The aircraft rests on this part whenever someone puts it down: it closes the underside of a quadcopter's battery. Depths count down from the battery case's lower rim.

- The case is 92 × 106 mm outside at the rim, with 10 mm corners.
- Round it a skirt, 92.6 × 106.6 mm inside, hangs 2.6 mm below the rim.
- Four 6 mm columns end level with the rim at ±40.5 and ±47.5 mm from the centre. They take 2.2 mm thread-forming screws with 4.2 mm heads.
- The cells and their strips end 2.45 mm down. Foam 6 mm thick under the two outer rows, 34.5 mm fore and aft of the centre, must be squeezed by about a quarter.
- Wet ground, grit and knocks; screw heads must not touch the ground.
- 150 a year, opened only for repair.

The foam sets the depth. With the inner floor 7 mm below the rim, 4.55 mm remains under the strips, so 6 mm foam is squeezed by 24%.

A lip the size of the case rises inside the skirt with 0.3 mm of room. Water running down the skirt meets a 0.2 mm slit under its edge and would creep up into the lap, so a bead of peelable silicone shuts the lap at assembly and is renewed after each repair. Below the skirt the cover widens to 94.4 × 108.4 mm, flush with it, which makes the wall 2.1 mm thick just under the skirt, where it meets knocks from the side. Round the bottom edge it thins to about 0.85 mm, no more than the floor. The floor is 0.9 mm. Its outer edge has a 5 mm radius, so it slides over stones rather than catching.

Four hollow columns rise to the case's own. Each has a 4.8 mm well that hides the screw head deep inside, on a 1 mm seat. A shallow dish is sunk in the underside, between the two rows of foam.

At this volume PA12 is sintered rather than moulded, then painted gloss black.

The part in CadQuery (millimetres):

```python
"""Battery cover. Heights count up from its inner floor, 7 mm below the case's rim."""

import cadquery as cq

WALL = 1                                    # sintered nylon
CLEAR = {1.6: 1.9, 2: 2.4, 2.2: 2.6, 2.5: 2.9, 3: 3.4}
PACK_W = 92
PACK_L = 106
PACK_CORNER = 10
PACK_WALL = 0.9
PACK_SEAM = 4.4
PACK_RIM = 7
PACK_EDGE = 5
PACK_PLAY = 0.3
COVER_DISH = (48, 50, 1.5)                                             # sunk in the underside
PACK_SCREWS = [(x, y) for x in (-40.5, 40.5) for y in (-47.5, 47.5)]


def rounded_rect(z, width, length, radius):
    outline = cq.Sketch().rect(width, length).vertices().fillet(radius)
    return cq.Workplane("XY", origin=(0, 0, z)).placeSketch(outline)


def pack_outline(z, inset=0):
    return rounded_rect(z, PACK_W - 2 * inset, PACK_L - 2 * inset, PACK_CORNER - inset)


def cover_dish(wall):
    return rounded_rect(
        wall - PACK_WALL, COVER_DISH[0] + 2 * wall, COVER_DISH[1] + 2 * wall, 6 + wall
    ).extrude(COVER_DISH[2], taper=45)


def screw_cylinders(z, radius, height):
    return (
        cq.Workplane("XY", origin=(0, 0, z))
        .pushPoints(PACK_SCREWS)
        .circle(radius)
        .extrude(height)
    )


room = (
    pack_outline(0, PACK_WALL)
    .extrude(PACK_RIM)
    .faces("<Z").edges().fillet(PACK_EDGE / 2)
    .cut(screw_cylinders(0, 3.4, PACK_RIM))
    .cut(cover_dish(PACK_WALL))
)

cover = (
    pack_outline(-PACK_WALL, -PACK_PLAY - PACK_WALL)
    .extrude(PACK_SEAM - 0.2 + PACK_WALL)
    .faces("<Z").edges().fillet(PACK_EDGE)
    .union(pack_outline(PACK_SEAM - 1).extrude(PACK_RIM - PACK_SEAM + 1))      # the lip
    .cut(room)
    .cut(cover_dish(0))
    .cut(screw_cylinders(PACK_RIM, CLEAR[2.2] / 2, -2 * WALL))
    .cut(screw_cylinders(PACK_RIM - WALL, 2.4, -2 * PACK_RIM))
)

result = cover
```
